Four of these per robot, 800 a year. At the robot's waist two plastic shells, a skirt below and a torso above, are clamped to a steel plate by M6 screws that pass through everything from the top. Between the skirt's top face and the torso's underside there must be exactly 62 mm, and your piece keeps them apart at each screw.

Both shells have an 11 mm hole on the screw's axis. Their walls are 3.5 mm nominal but can be as thin as 2.7. The piece should also find its own place in both holes during assembly, when nobody can see them. A loose trim belt fills the gap round it; the belt's holes will be cut to suit you. Clamping force is 1,250 N, and the shells should see no more than 8 MPa. Indoors, hidden.

What matters is that the screw's force goes through the shells and not past them. The spacer is a 20 mm round bar, 62 mm between its shoulders, with a 10 mm spigot at each end for the 11 mm holes. The spigots are only 2 mm long. Even in a 2.7 mm wall they end short of the far side, so the shoulders always clamp the plastic.

Each shoulder bears on a ring from 11 to 20 mm across, 219 mm², so 1,250 N make 5.7 MPa on the shell.

I turn it from bright aluminium bar, which needs no coating indoors. The 6.6 mm bore is ten diameters long, so each of the two set-ups turns one spigot and drills half of it. The ends have 0.3 mm chamfers, which help the spigots into holes that can't be seen.

The part in OpenSCAD (millimetres):

```openscad
// Waist spacer.

$fn = 96;

SKIRT_TOP = 968;
BELT_TOP = 1030;
CLEAR_6 = 6.6;  // ISO 273 clearance hole
SPACER_D = 20;
SPIGOT_D = 10;
SPIGOT_L = 2;
CHAMFER = 0.3;
eps = 0.01;

spacer_l = BELT_TOP - SKIRT_TOP;
total_l = spacer_l + 2 * SPIGOT_L;

// Centred cylinder with both end edges chamfered
module chamfered_cylinder(d, h, c) {
    hull() {
        cylinder(d = d, h = h - 2 * c, center = true);
        cylinder(d = d - 2 * c, h = h, center = true);
    }
}

module spacer() {
    difference() {
        union() {
            cylinder(d = SPACER_D, h = spacer_l, center = true);
            chamfered_cylinder(SPIGOT_D, total_l, CHAMFER);
        }
        cylinder(d = CLEAR_6, h = total_l + 2 * eps, center = true);
    }
}

spacer();
```
